The tool on a balanced arm turns on a vertical spindle. We need the body that holds the spindle's bearings and ties them into a welded frame. Heights are from the frame's upper pivot pin, up positive.

- Two taper roller bearings 35 x 62 x 18. One fills 36 to 54, the other -132 to -114. They face opposite ways and are put in from the ends.
- Outside each bearing, a shaft seal 45 x 62 x 7, with 0.5 between them.
- Two side plates, inner faces 76 apart, are welded along the body below 48.
- A brake plate with a 72.3 bore sits around it from 48 to 62. Nothing may stand above 62.
- Loads at -196: 300 N down and 560 N sideways.
- Oil mist outside, grease inside. 120 a year.

All the interfaces are round or tangent to a round, so the body is turned from S355 tube, which welds well to the plates.

Outside it is 76, so both side plates touch it. At 48 it steps down to a 72 mm spigot. The brake plate drops over this and rests on the shoulder. The spigot ends at 61.5, just under the plate's face.

Each end has one seat for both bearing and seal, since both are 62 across. The seats are 26 and 25.5 deep. Between them the bore is 56, which leaves a 3 mm shoulder behind each bearing cup. The walls round the seats are 7 mm, and 5 mm in the spigot.

The load is light. The bearings' middles are 168 apart, so 560 N at the tool puts 560 x 241 / 168 = 803 N on the lower one. Alignment matters more, so the seats carry stock and are bored after welding.

The model, in build123d:

```python
"""Wrist housing."""

from build123d import *

LUG_NECK = 76
BEARING_OD = 62
SEAT_GRIP = 0.04  # of the bearing cups in their seats
CUP_SEAT = BEARING_OD - SEAT_GRIP
WRIST_LOW = -140
WRIST_BORE = 56
WRIST_SPIGOT = 72
WRIST_SINK = 26
DRUM_Z = 48
BASE_T = 14
BASE_TOP = DRUM_Z + BASE_T


def half_section(*corners):
    """The section of a turned piece from (diameter, height) corners; a third number chamfers that corner."""
    with BuildSketch(Plane.XZ) as section:
        Polygon(*[(c[0] / 2, c[1]) for c in corners], align=None)
        for d, z, *edge in corners:
            if edge:
                chamfer(section.vertices().sort_by_distance((d / 2, z, 0))[0], edge[0])
    return section.sketch


with BuildPart() as part:
    revolve(half_section((CUP_SEAT, WRIST_LOW, 0.5), (LUG_NECK, WRIST_LOW, 1), (LUG_NECK, DRUM_Z), (WRIST_SPIGOT, DRUM_Z), (WRIST_SPIGOT, BASE_TOP - 0.5, 1), (CUP_SEAT, BASE_TOP - 0.5, 0.5),
                         (CUP_SEAT, BASE_TOP - WRIST_SINK), (WRIST_BORE, BASE_TOP - WRIST_SINK), (WRIST_BORE, WRIST_LOW + WRIST_SINK), (CUP_SEAT, WRIST_LOW + WRIST_SINK)))

result = part.part
```
